The housing protects a mower's vision computer from water and carries off its 5 W at up to 40 °C. It stands in a channel of the shell, 101 mm wide at the floor, whose walls lean out by 10°. From a datum on the channel's floor and centre line, x forward: screws rise through the floor at x -14 and 56, 32 mm to each side, into a hood whose bosses land 21 mm up. The hood also presses a 2 mm foam frame, 111 × 91 mm outside, down to 40.4 mm. The computer is held at x 2 and 42, 24 mm to each side, with its heat spreader 6 mm below the board. A camera front seats at x 76, held 36 mm to each side and 8.5 mm up. Grommets for 12 mm holes pass leads through the floor at x -12 and the front wall 27 mm up. 30,000 a year.

Heat decides the material. Die-cast A380 forms box, fins and bosses in one shot and conducts the 5 W from the floor to the walls.

The box is 110 × 90 mm and 39 mm high, with 3 mm walls. Eleven fins on each flank stand out by 4.5 mm and add 7,100 mm² to the 12,100 mm² of free wall. At 8 W/m²K the case runs about 5 / (0.0192 × 8) = 33 K above the air. Without fins it would be 52 K. They clear the channel by about 2 mm.

Four bosses hold the board 9.3 mm up, so the spreader ends 0.3 mm above the 3 mm floor. A thermal gap-filling paste goes into that gap before the board is screwed down. At 3 W/mK it costs 5 × 0.0003 / (3 × 0.000672) = 0.7 K. On 9 mm bosses the spreader would lie bare on the floor, with nothing to fill the joint if the casting is off: 0.1 mm of air under the 24 × 28 mm spreader would add 5 × 0.0001 / (0.026 × 0.000672) = 29 K to the computer. If it were off the other way, the screws would bend the board over the spreader. Four hollow towers carry the hood at 21 mm and keep its screws out of the sealed room. The rim ends at 39 mm, which leaves 1.4 mm for the foam.

Six M3 holes are drilled and tapped, two of them in thickened spots of the front wall. Paint protects the outside.

CAD program (FreeCAD, mm):

```python
"""Camera housing. The channel's floor, from which the brief measures heights, lies at z = 207; x and y are as in the brief."""

import math

import FreeCAD as App
import Part
from FreeCAD import Vector


def tan(a):
    return math.tan(math.radians(a))


def pairs(*spots):
    return [(x, s * y) for x, y in spots for s in (-1, 1)]


def outline(x0, x1, y0, y1, r=0, z=0, grow=0):
    """A closed rectangular wire with corner radius r, grown outward by grow."""
    x0, x1, y0, y1 = x0 - grow, x1 + grow, y0 - grow, y1 + grow
    if not r:
        return Part.makePolygon([Vector(x0, y0, z), Vector(x1, y0, z), Vector(x1, y1, z), Vector(x0, y1, z), Vector(x0, y0, z)])
    r += grow
    bends = []
    for x, y, start in [(x0 + r, y0 + r, 180), (x1 - r, y0 + r, 270), (x1 - r, y1 - r, 0), (x0 + r, y1 - r, 90)]:
        angles = [math.radians(start + a) for a in (0, 45, 90)]
        bends.append([Vector(x + r * math.cos(a), y + r * math.sin(a), z) for a in angles])
    edges = []
    for bend, after in zip(bends, bends[1:] + bends[:1]):
        edges.append(Part.Arc(*bend).toShape())
        edges.append(Part.LineSegment(bend[-1], after[0]).toShape())
    return Part.Wire(edges)


def drafted(corners, z0, z1, grow=0, draft=1):
    """A prism that is largest at z0 and narrows toward z1."""
    levels = [(z0, grow), (z1, grow - abs(z1 - z0) * tan(draft))]
    return Part.makeLoft([outline(*corners, z=z, grow=g) for z, g in levels], True, True)


def peg(x, y, d, z0, z1, draft):
    """A boss or a cored hole: d across at z0, narrowing toward z1."""
    height = abs(z1 - z0)
    return Part.makeCone(d / 2, d / 2 - height * tan(draft), height, Vector(x, y, z0), Vector(0, 0, math.copysign(1, z1 - z0)))


FRONT = App.Placement(Vector(0, 0, 0), App.Rotation(Vector(1, 1, 1), 120))  # sketches (y, z); its third axis runs forward
GROMMET_D = 12
POD_Z = 207
POD_SCREWS, POD_CABLE = pairs((-14, 32), (56, 32)), (-12, 0)
CASE = (-34, 76, -45, 45, 5)
CASE_TOP, CASE_WALL, FIN_X, FIN_PITCH, FINS = 246, 3, -4, 6.5, 11
FACE_SCREWS = [(-36, 215.5), (36, 215.5)]
COMPUTER_SCREWS, COMPUTER_Z = [(2, -24), (2, 24), (42, -24), (42, 24)], 216.3  # leaves 0.3 under the heat spreader for thermal gap-filling paste
HOOD_SEAT = 228
CAMERA_CABLE_Z = 234


def tapped(x, y, face, on=App.Placement()):
    """A blind M3 hole for a screw that goes in by 4.4 at most."""
    profile = [(0, face + 1), (1.5, face + 1), (1.5, face - 5.2), (1.25, face - 5.2), (1.25, face - 6), (0, face - 6.75)]
    points = [Vector(x + r, y, z) for r, z in profile]
    hole = Part.Face(Part.makePolygon(points + points[:1])).revolve(Vector(x, y, 0), Vector(0, 0, 1), 360)
    return hole.transformed(on.toMatrix())


def camera_casting():
    housing = drafted(CASE, CASE_TOP, POD_Z)
    for k in range(FINS):
        x = FIN_X + k * FIN_PITCH
        housing = housing.fuse(drafted((x - 1.6, x + 1.6, -49.5, 49.5), CASE_TOP, POD_Z + 3, 0, 1))
    housing = housing.cut(drafted(CASE, CASE_TOP + 1, POD_Z + CASE_WALL, -CASE_WALL, 1.6))

    bosses = [peg(x, y, 9, POD_Z + 1, COMPUTER_Z, 3) for x, y in COMPUTER_SCREWS]
    bosses += [peg(x, y, 11, POD_Z + 1, HOOD_SEAT, 2) for x, y in POD_SCREWS]
    housing = housing.fuse(bosses)

    block = drafted((68, 74, FACE_SCREWS[1][0] - 5, 43), POD_Z + 1, FACE_SCREWS[1][1] + 4.5, 0, 3)
    housing = housing.fuse([block, block.mirror(Vector(0, 0, 0), Vector(0, 1, 0))])

    holes = [peg(x, y, 5.4, HOOD_SEAT + 1, POD_Z - 1, 1.3) for x, y in POD_SCREWS]
    holes.append(peg(*POD_CABLE, 12.2, POD_Z + 4, POD_Z - 1, 1.3))
    return housing.cut(holes)


holes = [tapped(x, y, COMPUTER_Z) for x, y in COMPUTER_SCREWS]
holes += [tapped(y, z, CASE[1] - 0.5, FRONT) for y, z in FACE_SCREWS]
holes.append(Part.makeCylinder(GROMMET_D / 2, 10, Vector(70, 0, CAMERA_CABLE_Z), Vector(1, 0, 0)))

result = camera_casting().cut(holes)
Part.show(result)
```
